Where two boards of a wooden amplifier cabinet meet at a right angle, a rail running front to back joins them and takes the bumps. Take the cabinet's two outermost planes at that corner as datum. Both boards have their outer faces 1 mm in and their inner faces 19 mm in. Each ends in a tongue 10 mm thick, flush with its inner face. The tongue's tip stops 19 mm from the other plane and its shoulder 28 mm from it. The boards are mahogany, quarter-sawn and varnished, 227 mm deep, and the cabinet may be 229. The joint is glued and must be airtight. In a hard lift the top board pushes up on each upper rail with 160 N, which passes on into the side board. Indoor use; 12,000 a year.

The boards' tongues settle the inner side: a staircase with steps at 9, 19 and 28 mm. Each 9 mm arm covers a tongue and butts against its shoulder, so glue holds on three faces and the lift presses the top board's tongue against wood. Taking 160 N halfway along the 9 mm overhang, the arm's root sees 720 N·mm over 3,090 mm³, or 0.2 MPa. That matters because the grain runs along the rail and the arm bends across it.

The material is mahogany, sawn square to 31 mm, then planed and profiled to 28 mm. One section from end to end lets it run past the cutters lengthwise.

The outer corner is rounded to 10 mm, kind to hands and hard to dent. Its faces lie on the datum planes, 1 mm proud of the boards, and its 229 mm length stands 1 mm past them at each end. The outer rims of the ends are eased by 2 mm.

The boards' grain crosses the rail's, so I rely on indoor humidity, and on the boards being quarter-sawn and varnished. Even so, their 227 mm want to move about 0.4 mm for each 1% of moisture, and the rail holds them back. A heated winter that dries them by 3% asks for 1.2 mm, and may still crack the joint and let air through. So once the cabinet is glued up, the inside corner where the two boards meet must get a bead of elastic sealant, carried round anything glued into that corner. The bead sticks to both boards, which move alike, and keeps the air in if the glue behind it cracks.

The model, in CadQuery:

```python
"""Corner rail."""

import cadquery as cq

DEPTH = 229
BOARD, PROUD, EASE = 18, 1, 2  # the rails stand proud of the boards; edges are eased
RAIL = 28
RAIL_R = 10
TONGUE_T = 10
WALL = BOARD + PROUD

step = WALL - TONGUE_T
section = [(0, 0), (RAIL, 0), (RAIL, step), (WALL, step), (WALL, WALL), (step, WALL), (step, RAIL), (0, RAIL)]
rail = (
    cq.Workplane("XZ")
    .polyline(section)
    .close()
    .extrude(DEPTH / 2, both=True)
    .edges("|Y and <X and <Z")
    .fillet(RAIL_R)
)
rail = (
    rail.faces("<Y or >Y")
    .edges()
    .filter(lambda e: min(e.Center().x, e.Center().z) < step / 2 and e.Length() > step + 1)
    .fillet(EASE)
)

result = rail
```
